Inside a four-pole, 2.2 kW induction motor, this core carries the field through the rotor and holds the cage.
- Shaft: seat of 38.04 mm, to be pressed into the core.
- Stator around it: bore 110 mm, 80 mm long, 36 slots; the two cores are level at both ends. The air gap should be 0.3 to 0.4 mm.
- Cage: A380 aluminium, die-cast straight into the core. Its bars need at least 1,800 mm² of section in total, because the alloy conducts poorly. No metal may run out at the rim.
- The motor should start smoothly, without sticking at certain positions.
- Speed 1,415 rpm, torque 14.9 N m.
- 300 cores a year.

An alternating field in solid steel would drive currents through it, so the core is a stack of 0.5 mm M400-50A sheets, stamped and interlocked to 80 mm.

The bars need room, so the slots are deep: from 34 to 53.8 mm radius, pear-shaped between parallel 6 mm teeth. Twenty-eight of them at about 74 mm² make some 2,070 mm². Inside them, 15 mm of solid ring is left round the 38 mm bore.

The slots are closed at the rim by a 0.85 mm bridge, which keeps the molten metal in. It is wider than one and a half sheets, so it can still be punched. The stack is twisted by 10°, one stator slot, so that no rotor slot faces a stator slot along its whole length.

The outside is ground to 109.3 mm after the cage is cast, for a 0.35 mm gap.

The part in build123d (millimetres):

```python
"""Rotor core."""

from math import pi, tan
from build123d import *

CUT = Mode.SUBTRACT
UP = (Align.CENTER, Align.CENTER, Align.MIN)
CORE_L = 80
STATOR_BORE = 110
AIR_GAP = 0.35
ROTOR_D = STATOR_BORE - 2 * AIR_GAP
BARS, BAR_FROM, BAR_TO, ROTOR_TOOTH, SKEW, ROTOR_BORE = 28, 34, 53.8, 6, 10, 38  # deep bars, sized for the die-casting alloy


def disc(d, z0, z1, at=((0, 0),), mode=Mode.ADD):
    with Locations(*[(u, v, z0) for u, v in at]):
        Cylinder(d / 2, z1 - z0, align=UP, mode=mode)


def bore(d, z0, z1, at=((0, 0),)):
    disc(d, z0, z1, at, CUT)


def rounded(corners):
    """A polygon of (u, v, radius)."""
    with BuildSketch(mode=Mode.PRIVATE) as sketch:
        with BuildLine():
            Polyline([c[:2] for c in corners], close=True)
        make_face()
        for u, v, *radius in corners:
            if radius:
                fillet(vertices().sort_by_distance((u, v, 0))[0], *radius)
    return sketch.sketch


def sleeve(inside, outside, length, edge=0.3):
    with BuildPart() as body:
        disc(outside, 0, length)
        bore(inside, 0, length)
        if edge:
            chamfer(edges().filter_by(GeomType.CIRCLE), edge)
    return body.part


def rotor_bars():
    """Pear-shaped, between parallel teeth."""
    side = [(r, r * tan(pi / BARS) - ROTOR_TOOTH / 2) for r in (BAR_FROM, BAR_TO)]
    bar = rounded([(r, way * half, 0.75 * half) for way in (-1, 1) for r, half in side[::-way]])
    with BuildSketch(mode=Mode.PRIVATE) as section, PolarLocations(0, BARS):
        add(bar)
    return [Solid.extrude_linear_with_rotation(face, (0, 0, 0), (0, 0, CORE_L), SKEW) for face in section.faces()]


stock = 0

with BuildPart() as core:
    add(sleeve(ROTOR_BORE - 2 * stock, ROTOR_D + 2 * stock, CORE_L, 0))
    add(rotor_bars(), mode=CUT)

result = core.part
```
